Wanted: a conductor from a high-voltage stud on a vacuum chamber's floor to the right-hand filament holder of an electron gun. It carries 40 A at −8 kV. One per machine, 20 a year.

Origin on the stud's axis, at the shoulder where the conductor lies; x right, y rear, z up. The stud is M6 and takes a standard nut, 10 mm across flats. The holder's outer side is an upright face at x = −86, looking toward +x, with an M4 thread at y = 141, z = 30. An earthed screw head, 5.5 mm across, stands 13 mm outboard of that face, with its middle at z = 44. Bare metal at high voltage should keep 10 mm from anything earthed.

The filament runs white hot, so the holder warms and shifts slightly; neither its ceramic nor the stud's may be strained. High vacuum: no insulation, no plating.

Bare oxygen-free copper suits the vacuum and the current. A strip of 20 × 1 mm has 20 mm², so 40 A is 2 A/mm² and the whole length loses only about a quarter of a watt.

It is cut flat by laser and bent. A level tab, 22 mm wide with a 6.6 mm hole, lies on the stud. The strip turns up on edge 18 mm to the left of the stud, which leaves room for nut and spanner. It runs rearward, slants left, and straightens again to lie flat on the holder's side.

On edge, the strip gains its height by its outline alone: it climbs from the tab to the thread at z = 30 and stays 20 mm wide, with no twist. Edgeways it is stiff and keeps its place. Sideways, 1 mm of copper with two bends gives easily when the holder warms. At the holder it adds only 1 mm outboard, which leaves 12 mm to the earthed screw head. The M4 button head that holds it, 7.6 mm across, stands out 2.2 mm more, but it sits 14 mm lower than the earthed screw, so about 13 mm stays between the two heads.

The model, in OpenSCAD:

```openscad
// Right strap.

$fn = 96;
eps = 0.01;

CLEAR_4 = 4.5;
CLEAR_6 = 6.6;
TABLE_Z = 774;
END_T = 25;
FLOOR_Z = TABLE_Z + END_T;
GRID = 102;
HV_PORT = [GRID, -170];
GUN_FACE_Y = -10;
CATHODE_X = 8.5;
CATHODE_W = 15;
CATHODE_D = 14;
INSULATOR_T = 12;
EMITTER_Y = GUN_FACE_Y - INSULATOR_T - CATHODE_D / 2;
STRAP_Z = 889;
HV_TOP = 60;
STRAP_T = 1;
STRAP_TAB = 18;

face = CATHODE_X + CATHODE_W / 2 - HV_PORT.x + STRAP_T;
reach = EMITTER_Y - HV_PORT.y;
rise = STRAP_Z - FLOOR_Z - HV_TOP;
start = -STRAP_TAB;

function unit(v) = v / norm(v);

// Points of an arc of radius r that rounds the corner at p, between before and after.
function arc(before, p, after, r) =
    let (
        back = unit(before - p),
        on = unit(after - p),
        angle = acos(back * on),
        way = sign(cross(-back, on)),
        centre = p + (back + on) * r / sin(angle),
        first = atan2(way * back.x, -way * back.y),
        steps = ceil($fn / 4)
    )
    [for (i = [0 : steps])
        let (a = first + way * (180 - angle) * i / steps)
        centre + r * [cos(a), sin(a)]];

// A polygon through corners [x, y, radius].
module outline(corners) {
    n = len(corners);
    xy = [for (c = corners) [c.x, c.y]];
    polygon([for (k = [0 : n - 1])
        each corners[k][2] == 0
            ? [xy[k]]
            : arc(xy[(k + n - 1) % n], xy[k], xy[(k + 1) % n], corners[k][2])]);
}

// Bent sheet: path is one face, the metal lies to its left, and every inside radius is t.
module folded(path, t, width) {
    last = len(path) - 1;
    ways = [for (i = [0 : last - 1]) unit(path[i + 1] - path[i])];
    sides = [for (i = [0 : last])
        let (
            a = ways[max(i - 1, 0)],
            b = ways[min(i, last - 1)],
            bend = cross(a, b),
            radii = abs(bend) < 1e-9 ? [0, 0] : bend > 0 ? [2 * t, t] : [t, 2 * t],
            other = path[i] + [-a.y - b.y, a.x + b.x] * t / (1 + a * b)
        )
        [[path[i].x, path[i].y, radii[0]], [other.x, other.y, radii[1]]]];
    near = [for (s = sides) s[0]];
    far = [for (i = [last : -1 : 0]) sides[i][1]];
    linear_extrude(width) outline(concat(near, far));
}

// A cutter right across the strap, with its profile in y and z.
module trim(corners) {
    translate([-120, 0, 0])
        rotate([90, 0, 90])
            linear_extrude(240) polygon(corners);
}

// The strip runs on edge to a cathode block.
module strip() {
    difference() {
        translate([0, 0, 2])
            folded([[start, -11], [start, 22], [face, reach - 26], [face, reach + 4.5]],
                   STRAP_T, rise + 7);
        trim([[-12, 22], [20, 22], [reach - 30, rise + 9], [reach + 7, rise + 9],
              [reach + 7, 60], [-12, 60]]);
        trim([[24, 0], [24, 2], [reach - 30, rise - 11], [reach + 7, rise - 11],
              [reach + 7, 0]]);
    }
}

// The tab lies on the feedthrough's stud.
module tab() {
    translate([0, 11, 0])
        rotate([90, 0, 0])
            folded([[start - STRAP_T, 4], [start - STRAP_T, 0], [11, 0]], STRAP_T, 22);
}

module right_strap() {
    difference() {
        union() {
            strip();
            tab();
        }
        translate([0, 0, -eps])
            cylinder(d = CLEAR_6, h = STRAP_T + 2 * eps);
        translate([face + eps, reach, rise])
            rotate([0, -90, 0])
                cylinder(d = CLEAR_4, h = STRAP_T + 2 * eps);
    }
}

right_strap();
```
